A turret has two worm drives, and each needs a part that sets its worm's bearings free of play and then stays put. Datum: the outer face of the nearer bearing, measured outward along the worm.

- The bearing is an angular contact 7900, 10 x 22 x 6 mm. Push on its outer ring only.
- The housing around it can be threaded up to 24 mm, from 1.3 to 8.5 mm out.
- On one of the two drives the worm's 10 mm journal sticks out 5.5 mm, turning, and a 5 mm motor shaft enters it from outside. On the other it ends flush with the bearing.
- On the drive where the motor shaft enters, the housing stands on an 8 mm plate that starts 8.5 mm out. Your part must centre the housing in the plate's 22.1 mm hole. The motor's own pilot fills the far 2 mm of it.

Thrust reaches 2.4 kN when the sprayer is pushed. Damp air; 100 a year.

Play is taken out by screwing something against the outer ring, so this is a threaded ring, M24 x 1. The fine pitch makes a small turn a small movement, and threadlocker holds the setting. Six millimetres of thread carry 2.4 kN easily.

The nose is 21.4 mm across, so it passes the bearing's seat and presses near the outer ring's rim. A 17 mm recess, 3 mm deep, keeps it off the inner ring.

Beyond the thread the part continues as a 22.02 mm pilot, which centres the housing in the 22.1 mm hole. It ends 14 mm out, 5.5 mm into the plate, and so stays 0.5 mm clear of the motor's pilot.

The middle is a through hexagon for a 12 mm key. It drives the nut from outside, and leaves 1 mm round the 10 mm journal. All this is turned from 303 stainless bar, which cuts cleanly and doesn't rust in the damp; the hexagon is broached.

CAD program (OpenSCAD, mm):

```openscad
// Worm nut. Run in until the two angular bearings have no play, and held there by threadlocker.
// On the drive where the motor shaft enters, its outer end centres the housing in the plate.
// z runs outward from the worm's middle; the bearing's outer face, the brief's datum, lies at z = 21.5.

$fn = 96;

WORM_SEAT = 15.5;
WORM_BEARING = [10, 22, 6];
WORM_NUT = [24, 1];
WORM_MOUTH = 30;
WORM_NUT_END = 35.5;
WORM_NUT_KEY = 12;
WORM_RELIEF = 17;
PILOT_D = 22.1;

WORM_END = WORM_SEAT + WORM_BEARING[2];

r = WORM_NUT[0] / 2;
pilot = PILOT_D / 2 - 0.04;
nose = WORM_BEARING[1] / 2 - 0.3;
chamfer = 0.5;
eps = 0.01;

module hexagon(flats, z) {
    translate([0, 0, z[0]])
        cylinder(d = flats / cos(30), h = z[1] - z[0], $fn = 6);
}

module body() {
    rotate_extrude()
        polygon([
            [0, WORM_END],
            [nose, WORM_END],
            [nose, WORM_END + 2],
            [r - chamfer, WORM_END + 2],
            [r, WORM_END + 2 + chamfer],
            [r, WORM_MOUTH - 0.5 - chamfer],
            [r - chamfer, WORM_MOUTH - 0.5],
            [pilot, WORM_MOUTH - 0.5],
            [pilot, WORM_NUT_END - chamfer],
            [pilot - chamfer, WORM_NUT_END],
            [0, WORM_NUT_END]
        ]);
}

difference() {
    body();
    translate([0, 0, WORM_END - eps])
        cylinder(d = WORM_RELIEF, h = 3 + eps);
    hexagon(WORM_NUT_KEY + 0.1, [WORM_END - eps, WORM_NUT_END + eps]);
}
```
